- Connects the front of a harvesting conveyor to the adjustable link that sets its height.
- Datum: the front face and mid-height of a steel cross bar, 50.8 mm high and 38.1 mm deep, which belongs to the conveyor.
- The link's pin, 19 mm in diameter, lies 84 mm ahead of that face and 3 mm above mid-height.
- The link's fork has a slot 16.9 mm wide. The slot's bottom is 48 mm from the pin. The link runs downward, about 10° forward of square to the lug, and swings between about 3° and 23° forward as its length is adjusted.
- It pushes up with about 1.3 kN, and several times that over bumps.
- Outdoors, among wet leaves. One a year.

The fork's slot sets the thickness: 15.9 mm plate leaves 0.5 mm a side, so the lug swings freely but can't rattle far. Strength then comes for free. At the bar's front face the lug is about 71 mm high, and 1.3 kN × 84 mm gives only 8 MPa there, so bumps don't matter.

The lug hooks over the bar. It lies against the front face and reaches 34 mm back over the top, so it has two edges to weld, and the hook sets its height and reach without a jig. Only its place along the bar, at the middle, has to be measured.

Round the pin the plate reaches at least 26 mm each way. That leaves 16 mm of steel beside the 19.4 mm hole, and its front corners, 35 mm from the pin, stay clear of the slot's bottom as the link swings. It is laser-cut from S355, then welded and painted.

CAD program (build123d, mm):

```python
"""Centre yoke lug. The origin is the link pin's axis, at the middle of the plate's thickness; x points ahead, away from the bar, and y up."""

import math
from collections import namedtuple
from build123d import *

def sin(degrees):
    return math.sin(math.radians(degrees))


def cos(degrees):
    return math.cos(math.radians(degrees))


def polar(r, degrees):
    return Vector(r * cos(degrees), r * sin(degrees))


def heading(v):
    return math.degrees(math.atan2(v.Y, v.X))


T16 = 15.88
Section = namedtuple("Section", "w h wall")  # h = 0: round; wall = 0: solid
REAR_SHAFT, FRONT_DROP = Vector(720, 0, 1770), 752  # the conveyor's rear shaft, and how far its front wheel's axis lies below it
PITCH = 50.8
REAR_TEETH = 22
FRONT_TEETH = 46
CENTRE_LINKS = 114
CENTRE_DRIVE_LINKS = 88
DRIVE_PITCH = 19.05
DRIVE_TEETH = 19
YOKE = Section(50.8, 38.1, 3.2)
LINK_FOOT = Vector(3825, 0, 1000)
LINK = 507
LINK_PIN = 19


def pitch_radius(teeth, pitch):
    return pitch / 2 / sin(180 / teeth)


class Loop:
    """A chain from a sprocket at the origin round one at far. Stations count pitches, clockwise from the back of the first."""

    def __init__(self, far, near_teeth, far_teeth, pitch):
        self.far, self.teeth = far, (near_teeth, far_teeth)
        self.r = [pitch_radius(n, pitch) for n in self.teeth]
        lean = math.degrees(math.asin((self.r[1] - self.r[0]) / far.length))
        self.top, self.low = heading(far) + 90 + lean, heading(far) - 90 - lean
        self.run, self.wrap = far.length * cos(lean) / pitch, (near_teeth * (90 - lean) / 180, far_teeth * (90 + lean) / 180)
        self.links = 2 * self.run + sum(self.wrap)

    def station(self, s):
        """The way from the first sprocket to the second, 0 to 1, and the direction of the outward normal."""
        s = (s - self.wrap[0] / 2) % self.links
        if s < self.run:
            return s / self.run, self.top
        if (s := s - self.run) < self.wrap[1]:
            return 1, self.top - s * 360 / self.teeth[1]
        if (s := s - self.wrap[1]) < self.run:
            return 1 - s / self.run, self.low
        return 0, self.low - (s - self.run) * 360 / self.teeth[0]

    def on_wheel(self, end, normal):
        """The station on sprocket 0 or 1 that has this outward normal."""
        return end * self.links / 2 + ((heading(self.far) + 180 * end - normal) % 360 - 180) * self.teeth[end] / 360

    def beside(self, way, normal, v=0):
        return self.far * way + polar(self.r[0] + (self.r[1] - self.r[0]) * way + v, normal)

    def point(self, s, v=0):
        return self.beside(*self.station(s), v)

    def pins(self):
        return [self.point(k - 0.5) for k in range(round(self.links))]

    def phase(self, end):
        """The direction of a roller that is seated on sprocket 0 or 1."""
        return heading(self.pins()[end * round(self.links / 2)] - self.far * end)


def conveyor_loop(links):
    """The finger chain of so many links; its length sets how far ahead the front wheel stands."""
    ahead = 2000
    for _ in range(12):
        loop = Loop(Vector(ahead, -FRONT_DROP), REAR_TEETH, FRONT_TEETH, PITCH)
        ahead += (links - loop.links) * PITCH / 2
    return loop


def drive_loop(links, ahead):
    centres = (links - DRIVE_TEETH) * DRIVE_PITCH / 2
    return Loop(Vector(ahead, math.sqrt(centres**2 - ahead**2)), DRIVE_TEETH, DRIVE_TEETH, DRIVE_PITCH)


Build = namedtuple("Build", "name loop drive yoke_angle yoke_reach link_lean spindles_ahead")
CENTRE = Build("Centre", conveyor_loop(CENTRE_LINKS), drive_loop(CENTRE_DRIVE_LINKS, 205), 23, 932, 123, 170)  # the conveyor that this lug belongs to


def link_head(build):
    return LINK_FOOT + Vector(cos(build.link_lean), 0, sin(build.link_lean)) * LINK


def shifted(points, origin):
    return [Vector(*p) - Vector(*origin) for p in points]


def plate(t, outline, bores=(), r=0, slots=(), windows=()):
    """A laser-cut plate about z = 0. outline: its corners, rounded by r, or a diameter. bores: (x, y, d). slots: (x, y, d, travel, direction)."""
    with BuildPart() as piece:
        with BuildSketch() as blank:
            if isinstance(outline, (int, float)):
                Circle(outline / 2)
            elif isinstance(outline, Sketch):
                add(outline)
            else:
                Polygon(*outline, align=None)
                if r:
                    fillet(blank.vertices(), r)
            for x, y, d in bores:
                with Locations((x, y)):
                    Circle(d / 2, mode=Mode.SUBTRACT)
            for x, y, d, travel, turn in slots:
                with Locations((x, y)):
                    SlotCenterToCenter(travel, d, rotation=turn, mode=Mode.SUBTRACT)
            for window in windows:
                Polygon(*window, align=None, mode=Mode.SUBTRACT)
        extrude(amount=t / 2, both=True)
    return piece.part


def yoke_eye(build):
    eye = link_head(build) - REAR_SHAFT
    return (Vector(eye.X, eye.Z) - build.loop.far).rotate(Axis.Z, -build.yoke_angle)


build = CENTRE

eye, front, top = yoke_eye(build), build.yoke_reach + YOKE.h / 2, YOKE.w / 2
seat_on_bar = [(front - 34, 60), (front - 34, top), (front, top), (front, -21), (front + 12, -21)]

result = plate(T16, shifted([*seat_on_bar, eye + (-36, -26), eye + (26, -26), eye + (26, 26), eye + (-50, 38)], eye), [(0, 0, LINK_PIN + 0.4)], r=4)
```
